A flat strain wave reducer in a robot's wrist is open at the back. This part carries the bearing of its input shaft there, true to the reducer.

Distances are outward from the reducer's back face.
- The reducer is 62 mm across, with a 37 mm bore. Six M3 screws on a 56 mm circle pass through it from behind.
- The bearing, a 688 (16 mm outside, 5 wide), lies from 1 mm inside the face to 4 mm outside it. It is bonded in.
- A shaft collar, 10 mm across, turns just beyond the bearing.
- A pulley, 32 mm across, turns from 6 mm outward.
- The reducer's wave generator, 36 mm across, turns inside the bore, from 2 mm inside the face inward.
- Bearing load: about 75 N, from the belt.
- 100 a year.

What matters here is that the bearing runs true to the reducer's bore. So spigot and bearing seat are turned in one chucking, and only the screw holes come after.

The spigot, 36.96 mm across, enters the 37 mm bore by 1.5 mm. That is enough to centre the plate, and it ends 0.5 mm short of the turning wave generator. The bearing seat is 16.04 mm, which leaves a film for the adhesive. At its outer end a 1 mm lip stops the bearing. The lip's 14 mm hole clears the turning collar by 2 mm all round.

The flange has the reducer's 62 mm diameter and is 5 mm thick, so it ends 1 mm before the pulley. With 75 N to carry, 6061 is ample, and it adds little weight at the end of the arm. The reducer's own six screws pass through 3.4 mm holes and hold both pieces.

CAD program (build123d, mm):

```python
"""Bend bearing plate. z runs outward from the wrist's centre; the reducer's back face is at z = 56."""

import math
from build123d import *

CLEAR = {3: 3.4, 4: 4.5, 5: 5.5, 6: 6.6, 8: 9, 10: 11, 12: 13.5, 16: 18, 20: 22}
SLIP = 0.04
BOND = 0.04
FRAME_HALF = 46
UNIT_D = 62
UNIT_FLANGE = 10
UNIT_PCD = 56
SHAFT_BEARING = (8, 16, 5)
BEND_BEARING_Z = 55
UNIT_BACK_BORE = 37


def polar(r, angle):
    return (r * math.cos(math.radians(angle)), r * math.sin(math.radians(angle)))


def ring(d, count, start=0, centre=(0, 0)):
    return [(centre[0] + x, centre[1] + y) for x, y in (polar(d / 2, start + 360 * k / count) for k in range(count))]


CENTRE = [(0, 0)]


def rod(d, z0, z1, points=CENTRE, at=Location(), mode=Mode.ADD):
    """Cylinders from z0 to z1 in the frame at."""
    with Locations(*[at * Pos(x, y, (z0 + z1) / 2) for x, y in points]):
        Cylinder(d / 2, abs(z1 - z0), mode=mode)


def drill(d, z0, z1, points=CENTRE, at=Location()):
    rod(d, z0, z1, points, at, Mode.SUBTRACT)


def broken(profile, size):
    """A lathe profile (radius, z) with a chamfer on each square outside corner."""
    turn = sum(a[0] * b[1] - b[0] * a[1] for a, b in zip(profile, profile[1:] + profile[:1]))
    out = []
    for a, b, c in zip(profile[-1:] + profile[:-1], profile, profile[1:] + profile[:1]):
        u, v = Vector(b) - Vector(a), Vector(c) - Vector(b)
        if size and b[0] > 0 and u.cross(v).Z * turn > 0 and abs(u.dot(v)) < 1e-6 and min(u.length, v.length) > 2.4 * size:
            out += [tuple(Vector(b) + w.normalized() * size)[:2] for w in (-u, v)]
        else:
            out.append(b)
    return out


def turn(profile, edge=0, at=Location(), mode=Mode.ADD):
    """Revolves a profile of (diameter, z)."""
    with BuildSketch(Plane(at * Rot(90, 0, 0))) as half:
        Polygon(*broken([(d / 2, z) for d, z in profile], edge), align=None)
    revolve(half.sketch, Axis.Z.located(at), mode=mode)


UNIT_BACK, BEND_COLLAR_Z = FRAME_HALF + UNIT_FLANGE, BEND_BEARING_Z + SHAFT_BEARING[2]
BEND_PLATE_TOP, BEND_SPIGOT_Z = BEND_COLLAR_Z + 1, BEND_BEARING_Z - 0.5
BEND_PLATE = [(SHAFT_BEARING[1] + BOND, BEND_SPIGOT_Z), (UNIT_BACK_BORE - SLIP, BEND_SPIGOT_Z), (UNIT_BACK_BORE - SLIP, UNIT_BACK), (UNIT_D, UNIT_BACK),
              (UNIT_D, BEND_PLATE_TOP), (14, BEND_PLATE_TOP), (14, BEND_COLLAR_Z), (SHAFT_BEARING[1] + BOND, BEND_COLLAR_Z)]

with BuildPart() as part:
    turn(BEND_PLATE, 0.3)
    drill(CLEAR[3], UNIT_BACK, BEND_PLATE_TOP, ring(UNIT_PCD, 6))

result = part.part
```
